Design the leg that holds the pencil in a school compass; 500,000 a year. Take the pivot axis as origin and z. Shut, the leg lies along −y against its partner at x = 0, and it opens 60° towards +x.

Hinge: a 3.9 mm sleeve; z = 0.4 to 2.4 is free between a sliding plate and a flange. Drive the plate's 1.7 mm notch at (−3.8, 2.2), and clear its 2.7 mm tail, which reaches y = −10. The partner's lug stops on this leg at −42° from +x, and its shoulder waits at 102°, both between radii 6 and 7.

Pencils measure 6.5 to 8 mm; the packed one is hexagonal, 7.8 across corners. Their axis passes (10.8, −53.6), leaning 12.5° outwards going up. There an M4 × 0.7 screw presses squarely from outside with up to 140 N.

The pencil pushes 10 N lengthwise. Its tip, 95 mm out, sees 10 N against the stop and 7 N along z. Thickness limit 13 mm; damp hands.

The pencil needs a seat that suits every size from 6.5 to 8 mm. An arch at the leg's foot does it: the pencil passes through both ends, and the screw in the crown presses it on to two beds some 19 mm apart. With the screw between them, it can't rock.

The leg is die-cast in zinc and plated, so hinge, shank and arch are one piece. The arch's window opens along the die's pull. One slide forms both passages; they are 8.2 mm wide at the top and widen by 1° a side towards the foot, while the bed stays parallel to the pencil.

The crown is drilled and tapped after casting. It keeps about 4 mm of thread, nearly six turns. The arch has an oval section 11.4 mm thick, which leaves walls round the passages and stays inside 13 mm.

At the hinge the eye is 2 mm thick, and the shank swells to 4.8 mm behind it for the side load. Further down, recesses in both faces leave a 0.9 mm web.

The part in FreeCAD (millimetres):

```python
"""Pencil leg."""

from math import acos, asin, cos, degrees, radians, sin, tan
import FreeCAD as App
import Part
from FreeCAD import Vector

WIDEST = 60
PLAY = 0.2
DRAFT = 2
CORE_DRAFT = 1
EYE_T, PLATE_T, PIVOT_HOLE = 2, 0.8, 4
STACK = 2 * EYE_T + PLATE_T
LEG_T, LEG_W, EDGE_R = 3.4, 5.3, 0.4
SWELL_Y, SWELL_R = (-7.5, -16), 20  # between these the shank thins from the thickness of the stack to its own
WEB_T = 0.9  # left between the recess and its twin in the rear face
NOTCH_W, NOTCH_L = 1.6, 10.5
LAP_R = 6  # the step of the half-lapped eye, rounded at its root
GUSSET_AT = 233  # from this angle a tangent carries the eye on into the full shank
STOP_AT, LUG_R, LUG_SPAN = -42, 7, 10  # wide open, a lug on each eye meets a shoulder of the other shank
LUG_AT = 180 - 2 * WIDEST - STOP_AT
PIN_D, PIN_H, PIN_ARM = 1.6, 0.5, 4.4  # the pin that drives the plate
STRAIGHT_L = 25  # where the back begins to bow out
PENCIL_LEG_L, PENCIL_BOW, PENCIL_RECESS = 69.5, (7.8, -43), (6, -48.5, 47)
PENCIL_D = 7.8
PENCIL_TIP, PENCIL_LEAN = (0.5, -100), 12.5
CLAMP_AT, CROWN = 47.5, 11  # from the pencil's tip; from its axis
ARCH = [(CROWN, -5, 5), (CROWN, 2.3, 6), (4, 10.3, 12), (-7, 10.3, 0)]  # x, y, corner radius, on from the leg's toe
WINDOW = [(-4.5, -12, 0.8), (6, -4.8, 3), (6, 2.3, 5), (2, 7.3, 7), (-4.5, 7.3, 0.8)]
ARCH_T, ARCH_MID, ARCH_HALF, ARCH_EDGE_R = 11.4, 3, 9.5, 0.8  # its oval section
PASSAGE_W, PASSAGE_RISE, PASSAGE_Y = 8.2, 2.1, (11, -19)  # takes a standard pencil of 6.5 to 8 mm
THREAD_D = 4
PIN_AT = (-PIN_ARM * cos(radians(WIDEST / 2)), PIN_ARM * sin(radians(WIDEST / 2)))
ORIGIN, Z_AXIS = Vector(0, 0, 0), Vector(0, 0, 1)
PENCIL_LINE = App.Placement(Vector(*PENCIL_TIP, 0), App.Rotation(Z_AXIS, -PENCIL_LEAN))
CLAMP = App.Placement(PENCIL_LINE.multVec(Vector(0, CLAMP_AT, 0)), PENCIL_LINE.Rotation)
TOE = CLAMP.inverse().multVec(Vector(0, -PENCIL_LEG_L, 0))
SEAT_SHIFT = 1 / cos(radians(30))  # the pencil beds on two corners, 30 degrees to each side


def slope(height, angle=DRAFT):
    return height * tan(radians(angle))


def directions(corners, i):
    """A corner's point, and the unit vectors to the corners before and after it."""
    before, corner, after = (Vector(*corners[j % len(corners)][:2], 0) for j in (i - 1, i, i + 1))
    return corner, (before - corner).normalize(), (after - corner).normalize()


def bends(corners):
    """Start, middle and end of the arc at each (x, y, radius) corner."""
    arcs = []
    for i in range(len(corners)):
        r = corners[i][2]
        corner, back, ahead = directions(corners, i)
        half = back.getAngle(ahead) / 2
        middle = (back + ahead).normalize()
        arcs.append((
            corner + back * (r / tan(half)),
            corner + middle * (r / sin(half) - r),
            corner + ahead * (r / tan(half)),
        ))
    return arcs


def rounded(corners):
    """A wire through (x, y, radius) corners."""
    arcs = bends(corners)
    edges = []
    for i, arc in enumerate(arcs):
        if corners[i][2]:
            edges.append(Part.Arc(*arc).toShape())
        edges.append(Part.LineSegment(arc[2], arcs[(i + 1) % len(arcs)][0]).toShape())
    return Part.Wire(edges)


def inset(corners, distance):
    """The corners of a counterclockwise outline, moved inward."""
    moved = []
    for i in range(len(corners)):
        r = corners[i][2]
        corner, back, ahead = directions(corners, i)
        inward = distance if ahead.cross(back).z > 0 else -distance
        corner = corner + (back + ahead).normalize() * (inward / sin(back.getAngle(ahead) / 2))
        moved.append((corner.x, corner.y, r - inward if r else 0))
    return moved


def tapered(corners, height, angle=DRAFT):
    """A drafted prism on counterclockwise (x, y, radius) corners in the XY plane."""
    end = inset(corners, slope(height, angle))
    rise = Vector(0, 0, height)
    lower = bends(corners)
    upper = [[point + rise for point in arc] for arc in bends(end)]
    top = rounded(end)
    top.translate(rise)
    faces = [Part.Face(rounded(corners)), Part.Face(top)]
    for i, (low, high) in enumerate(zip(lower, upper)):
        if corners[i][2]:
            center = Part.Arc(*low).toShape().Curve.Center
            start, stop = low[0] - center, low[2] - center
            side = Part.LineSegment(low[0], high[0]).toShape()
            faces.append(side.revolve(center, start.cross(stop).normalize(), degrees(start.getAngle(stop))))
        j = (i + 1) % len(corners)
        faces.append(Part.Face(Part.makePolygon([low[2], lower[j][0], upper[j][0], high[2], low[2]])))
    return Part.makeSolid(Part.makeShell(faces))


def rectangle(x1, y1, x2, y2):
    return [(x1, y1, 0), (x2, y1, 0), (x2, y2, 0), (x1, y2, 0)]


def both_halves(half):
    return half.fuse(half.mirror(ORIGIN, Z_AXIS)).removeSplitter()


def at_clamp(shape):
    shape.Placement = CLAMP * shape.Placement
    return shape


def polar(radius, angle):
    return radius * cos(radians(angle)), radius * sin(radians(angle))


def lap():
    """The room beside an eye, for the plate and for the other eye with its lug."""
    reach = LUG_R + 2
    depth = STACK - PLATE_T / 2
    flare = slope(depth)  # the draft is measured from the parting plane, z = 0
    eye = Part.makeCone(LAP_R + flare, LAP_R + flare - slope(STACK), STACK)
    eye = eye.makeFillet(EDGE_R, [e for e in eye.Edges if e.BoundBox.ZMin > STACK / 2])
    right = NOTCH_W + flare
    notch = tapered(rectangle(right - 2 * reach, -reach, right, reach), STACK)
    shoulder = tapered(rectangle(-reach, -flare, reach, 2 * reach - flare), STACK)
    shoulder.rotate(ORIGIN, Z_AXIS, STOP_AT)
    room = notch.fuse(shoulder).fuse(eye).removeSplitter()
    room.translate(Vector(0, 0, -depth))
    return room


def shank(length, foot, bow, recess):
    """The eye with its lug and pin, and a shank with a crescent recess in each face."""
    height = STACK / 2 + PLAY
    back = LUG_AT - LUG_SPAN - degrees(acos(LEG_W / LUG_R))
    lug = tapered([
        (0, 0, 0),
        (LEG_W, -1.5 * LEG_W, 0),
        (*polar(LEG_W / cos(radians(back / 2)), back / 2), LEG_W),
        (*polar(LUG_R, LUG_AT - LUG_SPAN), 0),
        (*polar(LUG_R, LUG_AT), 0),
    ], height)
    gusset_x, gusset_y = polar(LEG_W, GUSSET_AT)
    along_x, along_y = polar(1.5 * LEG_W, GUSSET_AT + 90)
    eye = tapered([
        (1, LEG_W, 0),
        (*polar(LEG_W / cos(radians((GUSSET_AT - 90) / 2)), (GUSSET_AT + 90) / 2), LEG_W),
        (gusset_x + along_x, gusset_y + along_y, 0),
        (LEG_W - 1, 0, 0),
    ], height)
    neck = tapered(rectangle(NOTCH_W, -1.75 * NOTCH_L, LEG_W, -0.25 * NOTCH_L), height)
    # the bow leaves the straight back at a tangent
    out, down = bow[0] - LEG_W, bow[1] + STRAIGHT_L
    bow_r = (out**2 + down**2) / (2 * out)
    bend_y = -STRAIGHT_L - bow_r * tan(asin(-down / bow_r) / 2)
    leg = tapered([
        (0, -NOTCH_L, 0),
        (0, -length, 0),
        (foot.x, foot.y, 0),
        (bow[0] + 0.1 * out, bow[1] + 0.1 * (bow[1] - bend_y), 0),  # runs on a little, inside the arch
        (LEG_W, bend_y, bow_r),
        (LEG_W, -NOTCH_L, 0),
    ], height)
    leg = leg.fuse(neck).fuse(lug).fuse(eye).removeSplitter()

    swell = rounded([(length, STACK, 0), (length, STACK / 2, 0), (SWELL_Y[0], STACK / 2, SWELL_R), (SWELL_Y[1], LEG_T / 2, SWELL_R),
                     (-2 * length, LEG_T / 2, 0), (-2 * length, STACK, 0)])
    swell = Part.Face(swell).extrude(Vector(0, 0, 2 * length))
    swell.Placement = App.Placement(Vector(-length, 0, 0), App.Rotation(Vector(1, 1, 1), 120))  # x, y, z to y, z, x
    leg = leg.cut(swell).removeSplitter()
    top = [f for f in leg.Faces if f.BoundBox.ZMin > 1]  # the walls all start at z = 0
    rim = [e for e in leg.Edges if sum(e.isSame(other) for f in top for other in f.Edges) == 1]
    leg = leg.makeFillet(EDGE_R, rim)

    x, y, radius = recess
    depth = (LEG_T - WEB_T) / 2
    crescent = Part.makeCone(radius - depth, radius + depth, 2 * depth)
    crescent.Placement = App.Placement(Vector(x - radius, y, WEB_T / 2), App.Rotation(Z_AXIS, 180))
    leg = both_halves(leg.cut(crescent)).cut(lap())

    pivot = Part.makeCone(PIVOT_HOLE / 2, PIVOT_HOLE / 2 + slope(EYE_T), EYE_T, Vector(0, 0, PLATE_T / 2))
    pin = Part.makeCone(PIN_D / 2 - slope(PIN_H), PIN_D / 2, PIN_H, Vector(*PIN_AT, PLATE_T / 2 - PIN_H))
    return leg.cut(pivot).fuse(pin).removeSplitter()


def passage():
    """The pencil's way through the arch: it widens to the foot, while its bed stays parallel to the pencil."""
    sections = []
    for y in PASSAGE_Y:
        width = PASSAGE_W + 2 * slope(PASSAGE_Y[0] - y, CORE_DRAFT)
        x = SEAT_SHIFT * (width - PENCIL_D) / 2
        r = width / 2
        far = x + PASSAGE_RISE
        sections.append(Part.Wire([
            Part.Arc(Vector(x, y, r), Vector(x - r, y, 0), Vector(x, y, -r)).toShape(),
            Part.LineSegment(Vector(x, y, -r), Vector(far, y, -r)).toShape(),
            Part.Arc(Vector(far, y, -r), Vector(far + r, y, 0), Vector(far, y, r)).toShape(),
            Part.LineSegment(Vector(far, y, r), Vector(x, y, r)).toShape(),
        ]))
    return at_clamp(Part.makeLoft(sections, True))


def pencil_leg_casting():
    oval = Part.Ellipse(
        Vector(ARCH_MID + ARCH_HALF, 2 * CROWN, 0),
        Vector(ARCH_MID, 2 * CROWN, ARCH_T / 2),
        Vector(ARCH_MID, 2 * CROWN, 0),
    )
    oval = Part.Face(Part.Wire([oval.toShape()])).extrude(Vector(0, -4 * CROWN, 0))
    arch = tapered([(TOE.x, TOE.y, 0), *ARCH], ARCH_T).common(oval)
    crown = max(arch.Faces, key=lambda f: f.CenterOfMass.z)
    arch = arch.makeFillet(ARCH_EDGE_R, [e for e in crown.Edges if e.CenterOfMass.z > 0.01])
    arch = both_halves(arch)
    window = both_halves(tapered(WINDOW, ARCH_T, -DRAFT))
    foot = CLAMP.multVec(Vector(TOE.x + (ARCH[0][0] - TOE.x) / 4, TOE.y + (ARCH[0][1] - TOE.y) / 4, 0))
    return (
        shank(PENCIL_LEG_L, foot, PENCIL_BOW, PENCIL_RECESS)
        .fuse(at_clamp(arch))
        .removeSplitter()
        .cut(at_clamp(window))
        .cut(passage())
    )


thread = Part.makeCylinder(THREAD_D / 2, CROWN + 1, ORIGIN, Vector(1, 0, 0))

result = pencil_leg_casting().cut(at_clamp(thread)).removeSplitter()
Part.show(result)
```
